A drawer front needs a trim strip down each end: two per drawer, 80 a year. The strips along its top and bottom will take your width and front profile and meet yours at the corners, so choose one that works all round.

Take y = 0 as the front's face, y back. The front's end, which is end grain, is at x = 191, and the finished outline is 70 mm high. The leg's recess has its side wall at x = 195 and its floor at y = 8. The drawer front itself must land on that floor first, and 1 mm must stay free beside the strip. You may stand up to 3 mm proud of the face, with nothing sharp: sleeves brush past, and knocks are common.

Between the front's end and the leg there are 4 mm, of which 1 must stay free, so the strip is 3 mm wide. I make it mahogany and glue it over the end grain, which it hides.

The outer edge is a full half round of 1.5 mm radius, standing 1.5 mm proud. It has no corner to catch a sleeve, and it takes the knocks before the flat face does.

Behind the face it is 7.5 mm deep, not 8. The missing 0.5 mm keeps it off the recess's floor, so the drawer stops on its solid front and not on a thin glued strip.

Both ends are mitred at 45 degrees, 70 mm long outside and 64 inside, so the round runs on unbroken at the corners.

The part in CadQuery (millimetres):

```python
"""Short bead, drawn lying down: its length is along x and its outer face toward +z, with the origin at the middle of its length and width.
y = 0 is the drawer front's face, y back. On the drawer it stands upright, from x = 191 to 194."""

import cadquery as cq

OPENING_H = 71.5
LAP = 8
BEAD_W = 3
BEAD_PROUD = 1.5
DRAWER_GAP, FRONT_RISE = 1, 0.5  # over and beside the front; the sides carry it clear of the lower rail
DRAWER_H = OPENING_H - DRAWER_GAP - FRONT_RISE
SHORT_BEAD_DEEP = LAP - 0.5  # clear of the legs when the drawer is shut
length = DRAWER_H
deep = SHORT_BEAD_DEEP

mitred = (
    cq.Workplane("XZ")
    .polyline([
        (-length / 2, BEAD_W / 2),
        (length / 2, BEAD_W / 2),
        (length / 2 - BEAD_W, -BEAD_W / 2),
        (-length / 2 + BEAD_W, -BEAD_W / 2),
    ])
    .close()
    .extrude(2 * LAP, both=True)
)

result = (
    cq.Workplane("YZ")
    .moveTo(0, -BEAD_W / 2)
    .lineTo(deep, -BEAD_W / 2)
    .lineTo(deep, BEAD_W / 2)
    .lineTo(0, BEAD_W / 2)
    .threePointArc((-BEAD_PROUD, 0), (0, -BEAD_W / 2))
    .close()
    .extrude(length / 2, both=True)
    .intersect(mitred)
)
```
